A folding knife's handle ends in metal caps that protect it and take the heads of the pivot pins. This cap is used twice per knife, at diagonally opposite corners. Datum: pivot axis on the liner's outer face, X toward the handle's end, Y toward the opening side, mm.

- Liner: flat brass, 0.8 thick, with two 1.6 holes at (3.2, 1.3) and (3.2, −3.5) for locating the cap.
- Pivot pin: 2.46 diameter, soft enough to peen; its finished end must be flush and must not pull through.
- Scale: meets the cap at x = −4. There it runs from y = −6.2 to 4.0, 2.0 high on its middle line, with a 16 crown radius and 1 edge rounding.
- Room: 8 beyond the pivot, 2.5 high.
- Load: about 410 N sideways from the pin, shared with the liner.
- Pocket wear, sweat and knocks; the surface must stay bright when rubbed.
- 200,000 a year.

Rubbing would wear through plating, so the cap is solid nickel silver, which also solders well to brass. It is blanked from strip and struck cold, with a flat back.

Two drafted pips, 1.55 mm across and 0.6 mm high, drop into the liner's holes. They keep the cap from sliding while the solder is molten, and stay short of the liner's inner face.

The crown repeats the scale's 16 mm radius and 1 mm edge rounding, so the seam has no step. The cap is 10.5 mm long, tapers 3° a side and ends in a shallow bulge with 2 mm corners, so nothing sharp meets the pocket.

The pivot hole is reamed to 2.5 mm together with the liner's. A 90° countersink opens it to 4.2 mm. The peened pin fills this cone and is dressed flush, and about 1.1 mm of straight hole remains below to carry the side load. The struck blank is symmetrical; only the pivot hole, 1.1 mm off its middle line, makes it right-handed.

The part in CadQuery (millimetres):

```python
"""Right bolster."""

from math import cos, radians, tan
import cadquery as cq

PIVOT_TO_BACK = 6  # and to each spine, so that an open blade is flush with the back
BOLSTER_IN, BOLSTER_OUT = 4, 6.5  # from the pivot to the scale, and to the end
BOLSTER_DROP = 1.1  # its middle line lies below the pivot
BOLSTER_TAPER = 3  # degrees a side
BOLSTER_BULGE, BOLSTER_CORNER_R = 1.2, 2
BOLSTER_T = 2
CROWN_R, EDGE_R = 16, 1  # bolsters and scales alike
PIP_D = 1.55
PIP_H = 0.6
PIP_DRAFT = 5
PIPS = [(3.2, side * 2.4 - BOLSTER_DROP) for side in (-1, 1)]
PIN_HOLE = 2.5
PIVOT_HEAD = 4.2  # peened into a countersink and polished flush


def bolster_corner(x, side):
    """A point on the bolster's rim (1) or back (-1), x outward from the pivot."""
    half = PIVOT_TO_BACK / cos(radians(BOLSTER_TAPER)) - BOLSTER_DROP - x * tan(radians(BOLSTER_TAPER))
    return x, side * half - BOLSTER_DROP


def bolster_blank():
    """Symmetric as struck; the pivot hole makes it right or left."""
    nose = BOLSTER_OUT - BOLSTER_BULGE
    crown = (
        cq.Workplane("YZ", origin=(0, -BOLSTER_DROP, BOLSTER_T - CROWN_R))
        .circle(CROWN_R)
        .extrude(2 * BOLSTER_OUT, both=True)
    )
    pip = cq.Solid.makeCone(
        PIP_D / 2,
        PIP_D / 2 - PIP_H * tan(radians(PIP_DRAFT)),
        PIP_H,
        pnt=cq.Vector(0, 0, 0),
        dir=cq.Vector(0, 0, -1),
    )
    pips = cq.Workplane("XY").pushPoints(PIPS).eachpoint(lambda loc: pip.moved(loc))
    return (
        cq.Workplane("XY")
        .moveTo(*bolster_corner(nose, 1))
        .lineTo(*bolster_corner(-BOLSTER_IN, 1))
        .lineTo(*bolster_corner(-BOLSTER_IN, -1))
        .lineTo(*bolster_corner(nose, -1))
        .threePointArc((BOLSTER_OUT, -BOLSTER_DROP), bolster_corner(nose, 1))
        .close()
        .extrude(2 * BOLSTER_T)
        .edges("|Z")
        .edges(">X")
        .fillet(BOLSTER_CORNER_R)
        .intersect(crown)
        .faces(">Z")
        .edges("not <X")
        .fillet(EDGE_R)
        .union(pips)
    )


result = (
    bolster_blank()
    .copyWorkplane(cq.Workplane("XY", origin=(0, 0, BOLSTER_T)))
    .pushPoints([(0, 0)])
    .cskHole(PIN_HOLE, PIVOT_HEAD, 90)
)
```
